A battery pack lies on a plastic floor in an outdoor instrument, and needs something soft beneath it. The pack is four round cells side by side, each 18.8 mm in diameter, 75.2 mm wide in all and 68 mm long, weighing 195 g.

Measured from the pack's centre, the ribs that locate it stand 38.1 mm away at the sides and 34.5 mm at the ends. A rigid strap over the top fixes the gap between floor and cells at 2 mm. The piece must fill that gap with some pressure, stop rattle and take up small differences in pack height. It must also stay put while the pack is being fitted.

The room is dry but reaches 69 °C. We need 2,000 a year.

Filling a fixed gap under pressure is a job for foam. I take self-adhesive sheet 3 mm thick, which the strap squeezes to 2 mm. A third of its thickness is then in hand for differences between packs. The adhesive holds it to the floor during fitting. The sheet must be microcellular polyurethane with an acrylic adhesive, a grade with low compression set at 70 °C: at 69 °C common polyethylene or EVA foam would stay flattened, and the pack could rattle.

The piece is 70 x 56 mm. The outer cells touch the floor side along lines 28.2 mm from the centre, and the pad reaches 35 mm, so all four cells rest on it. It stays 3 mm clear of the side ribs and 6.5 mm clear of the end ribs, so it can be laid by hand without riding up on them.

A plain outline with 3 mm corner radii is die-cut in one stroke, and the rounded corners are less likely to peel.

The part in CadQuery (millimetres):

```python
"""Battery pad."""

import cadquery as cq

PAD_L = 70
PAD_W = 56
PAD_R = 3
PAD_T = 3

result = (
    cq.Workplane("XY")
    .rect(PAD_L, PAD_W)
    .extrude(PAD_T)
    .edges("|Z")
    .fillet(PAD_R)
)
```
